On each side of a tank crawler, a motor turns the rear axle through a pair of mitre gears, and this part holds and seals them under 30 m of water. Measured inboard from the side rail's inner face along the axle, a bearing cap of 50 mm diameter with a 56 × 3 mm flange reaches to 18 mm, a 6004 bearing (42 × 12 mm) sits from 87 to 99 mm, and the motor's axis crosses square at 59 mm; its mounting plate, with a 62 mm pilot 6.5 mm long and M5 screws on a 58 mm square, faces the axle from 40 mm ahead. Both gears are 47.1 mm across and go in already on their shafts, the rail has M5 screws on a 56 mm square round the axle, the bearings bring 830 N at the cap and 400 N inside, the deck is 47 mm above the axle and the crawler's midplane 136 mm inboard, and 24 are needed a year.

Two shafts must cross accurately in a sealed space, so I mill the case from one block of 6061-T6 and anodise it. At 24 a year a casting pattern would not pay.

Cap bore and inner bearing seat are both cut from the rail face, which keeps them in line. The bore stays 50 mm wide right down to the bearing seat, so the 47.1 mm gear passes through on its axle. The motor's opening is 62 mm for the pilot, then 49 mm, which lets the pinion in.

Behind the rail flange the back is rounded to a 30 mm radius, leaving 5 mm round the bore. The flange keeps its full 78 × 74 mm, because the rail screws lie outside that radius. The closed end is 5.4 mm thick at its thinnest; 3 bar on it gives about 0.75 × 0.3 × 18²/5.4² = 2.5 MPa. Total depth is 106 mm, 30 mm short of the midplane.

CAD program (build123d, mm):

```python
"""Gear case. The axle lies along z, with z = 0 at the rail's inner face and +z outboard, so distances inboard are negative; ahead is -x."""

from build123d import *

PITCH = {3: 0.5, 4: 0.7, 5: 0.8, 6: 1, 8: 1.25, 10: 1.5}  # ISO metric coarse threads
X = Vector(1, 0, 0)
Z = Vector(0, 0, 1)
DOWN = (Align.CENTER, Align.CENTER, Align.MAX)
BLOCK_SCREW = 28
BLOCK_HALF = 37
BLOCK_REAR = 38
BEARING_OD = 42
BEARING_W = 12
CAP_FLANGE = 56
CAP_FLANGE_T = 3
CAP_D = 50
CAP_L = 18
REAR_BEARING_Z = -99
END_PLAY = 0.1
GEAR_MOUNT = 38
GEAR_BACK_Z = -21
MOTOR_Z = GEAR_BACK_Z - GEAR_MOUNT  # the motor's axis crosses the axle here
CASE_FRONT, CASE_L, CASE_SCREW, CASE_BACK_R, CASE_FLANGE_T = 40, 106, 29, 30, 36
PLATE_PILOT = 62
PLATE_PILOT_L = 6.5


def outline(points, plane=Plane.XY, radius=0):
    """A polygon as a sketch, with its corners rounded."""
    with BuildSketch(plane) as sketch:
        with BuildLine():
            Polyline(*points, close=True)
        make_face()
        if radius:
            fillet(sketch.vertices(), radius)
    return sketch.sketch


def section(points):
    """Half the section of a round piece, from (radius, z) points."""
    return outline(points, Plane.XZ)


def holes(points, normal, d, depth):
    """Holes from these points into a face that looks along the normal."""
    with Locations(*[Plane(tuple(p), z_dir=normal) for p in points]):
        Cylinder(d / 2, depth, align=DOWN, mode=Mode.SUBTRACT)


def tapped(points, normal, m, depth):
    """Blind threads, drilled three pitches deeper than they are tapped."""
    holes(points, normal, m, depth)
    holes(points, normal, round(m - PITCH[m], 1), depth + 3 * PITCH[m])


def square_points(half, x=0, z=0):
    return [(x + a * half, b * half, z) for a in (-1, 1) for b in (-1, 1)]


def cap_seat(bearing_z, waist):
    """The bore of an axle block: the cap's seat, the waist, and the seat of the inner bearing."""
    floor, seat, deep = bearing_z - END_PLAY, bearing_z + BEARING_W, CAP_L + 1
    points = [(0, 0), (CAP_FLANGE / 2 + 0.25, 0), (CAP_FLANGE / 2 + 0.25, -CAP_FLANGE_T), (CAP_D / 2 + 0.8, -CAP_FLANGE_T), (CAP_D / 2, -CAP_FLANGE_T - 0.8)]
    points += [(CAP_D / 2, seat)] if waist == CAP_D else [(CAP_D / 2, -deep), (waist / 2, -deep), (waist / 2, seat)]
    revolve(section(points + [(BEARING_OD / 2, seat), (BEARING_OD / 2, floor), (18, floor), (18, floor - 1.5), (0, floor - 1.5)]), Axis.Z, mode=Mode.SUBTRACT)


mouth = (-CASE_FRONT, 0, MOTOR_Z)
with BuildPart() as case:
    with BuildSketch() as plan:
        with Locations(((BLOCK_REAR - CASE_FRONT) / 2, 0)):
            Rectangle(BLOCK_REAR + CASE_FRONT, 2 * BLOCK_HALF)
        fillet(plan.vertices().group_by(Axis.X)[-1], 8)
        fillet(plan.vertices().group_by(Axis.X)[0], 2)
    extrude(amount=-CASE_FLANGE_T)
    with BuildSketch() as body:
        with BuildLine():
            Polyline((0, -CASE_BACK_R), (-CASE_FRONT / 2, -BLOCK_HALF), (-CASE_FRONT, -BLOCK_HALF), (-CASE_FRONT, BLOCK_HALF), (-CASE_FRONT / 2, BLOCK_HALF), (0, CASE_BACK_R))
            ThreePointArc((0, CASE_BACK_R), (CASE_BACK_R, 0), (0, -CASE_BACK_R))
        make_face()
        fillet(body.vertices().group_by(Axis.X)[0], 2)
        fillet(body.vertices().filter_by_position(Axis.X, -1, 1), 12)
    extrude(amount=-CASE_L, dir=Z)
    cap_seat(REAR_BEARING_Z, CAP_D)
    tapped(square_points(BLOCK_SCREW), Z, 5, 13.5)
    holes([mouth], -X, PLATE_PILOT, PLATE_PILOT_L + 0.5)
    holes([mouth], -X, CAP_D - 1, CASE_FRONT)  # the pinion's way in
    with Locations(Plane(mouth, z_dir=-X)):
        Cone(PLATE_PILOT / 2, PLATE_PILOT / 2 + 0.8, 0.8, align=DOWN, mode=Mode.SUBTRACT)
    tapped([(-CASE_FRONT, a, MOTOR_Z + b) for a, b, _ in square_points(CASE_SCREW)], -X, 5, 14)

result = case.part
```
